The dust bin of a robot vacuum cleaner has a hinged lid over its filter. We need the seal under that lid. If it leaks, the blower draws air from inside the robot instead of through the bin.

Use the robot's middle as datum, in mm to each side and to the rear. The filter's well has a rim 1.9 mm wide; its outside is 62.7 to each side and runs from 72.5 to 134 to the rear, with corners of 4.5 mm radius. The lid's edge has the same corners. Clean air leaves forward through a channel between walls that stand from 44 to 46 to each side. These run from the well to the bin's front, at 64.85. Nothing may cross the channel.

The shut lid is flat and lies 1.0 mm above the rim and the walls. The seal travels with the lid, which opens by 180° and is shut by a light clip: keep the closing force under 5 N. Closing the lid also squeezes the filter's own seal, 1150 mm² of the same foam, by a third. The hinge lies 67.5 to the right and the clip 64 to the left. Suction reaches 6 kPa. Dry, dusty air; 100,000 a year.

The seal has to fill a 1.0 mm gap with little force and leave the air's way out open. I use 1.5 mm self-adhesive foam, squeezed by a third. If it pushes back with 5 kPa, the 300 mm of rim, 1.9 mm wide, takes about 2.9 N. The filter's seal takes another 5.7 N. The hinge carries nearly half of these 8.6 N, so the lid is closed at the clip with about 4.4 N. That is under 5 N, with little to spare: the foam must be no stiffer.

The shape is a frame that is open in front. It follows the well round the rear and both sides, turns in to the channel, and runs along both channel walls to the bin's front edge. Between its two ends 84 mm stay free.

The band is 4 mm wide, about twice the rim. Along the straight sides and round the four outer corners its outer edge follows the outside of the rim and the walls, and the spare width lies inward. A gasket stuck on 0.5 mm to one side still covers the whole rim on that side, and 1.4 of its 1.9 mm on the other.

Die cutting suits a flat shape with one thickness, and a steel-rule die costs little. The four outer corners of the frame have a radius of 4.5 mm, like the rim and the lid: with 1.5 mm the foam would stand out 1.2 mm past the lid there, with its adhesive bare. The two front ends are square, and cover each 2 mm wall right up to the bin's front edge, where a radius of 1.5 mm would leave only 0.5 mm of it covered. All other corners have a radius of 1.5 mm. One piece has no joints to leak, and it sticks to the lid, clear of the dirt that is tipped out through the well.

The model, in OpenSCAD:

```openscad
// Lid gasket. It follows the filter's well and both sides of the clean air's channel

$fn = 96;

BAY = [[97.8, 64.8], [99.9, 112], [125, 139], [125, 180]];  // the right edge of the bin's bay
PORT = [-44, 44, 60.6, 66];  // the clean air's way out: from and to in x, then in height
GASKET_W = 4;
THIN_FOAM = 1.5;
BIN_GAP = 0.5;
FILTER = [54.5, 79.5, 127];
FLANGE = 4.5;
FILTER_SWING = 1.2;
WELL_RIM = FLANGE + 2.5;  // the outside of the filter's well, from the frame
WELL_X = FILTER[0] + FILTER_SWING + WELL_RIM;

// The corners [x, y, radius] of a symmetric outline from those of its right half.
function whole(half) = concat(
    half,
    [for (i = [len(half) - 1 : -1 : 0]) [-half[i][0], half[i][1], half[i][2]]]
);

function xy(p) = [p[0], p[1]];
function unit(v) = v / norm(v);

// The points of a right-angled corner p between its neighbours a and b, rounded by r.
function corner(a, p, b, r) =
    r == 0 ? [p] :
    let (u = unit(a - p), v = unit(b - p), steps = ceil($fn / 4))
    [for (i = [0 : steps])
        let (t = 90 * i / steps)
        p + r * (u * (1 - sin(t)) + v * (1 - cos(t)))];

module outline(points) {
    n = len(points);
    polygon([
        for (i = [0 : n - 1])
            each corner(xy(points[(i + n - 1) % n]), xy(points[i]), xy(points[(i + 1) % n]), points[i][2])
    ]);
}

front = BAY[0][1] + BIN_GAP - 0.45;
x = WELL_X;
y = FILTER[1] - WELL_RIM;
rear = FILTER[2] + WELL_RIM;
side = PORT[1] + 2;
w = GASKET_W;
inner = 1.5;
outer = 4.5;  // the outer corners follow the rim and the lid

linear_extrude(THIN_FOAM)
    outline(whole([
        [x, rear, outer],
        [x, y, outer],
        [side, y, inner],
        [side, front, 0],  // the front ends stay square, to cover the channel's walls
        [side - w, front, 0],
        [side - w, y + w, inner],
        [x - w, y + w, inner],
        [x - w, rear - w, inner]
    ]));
```
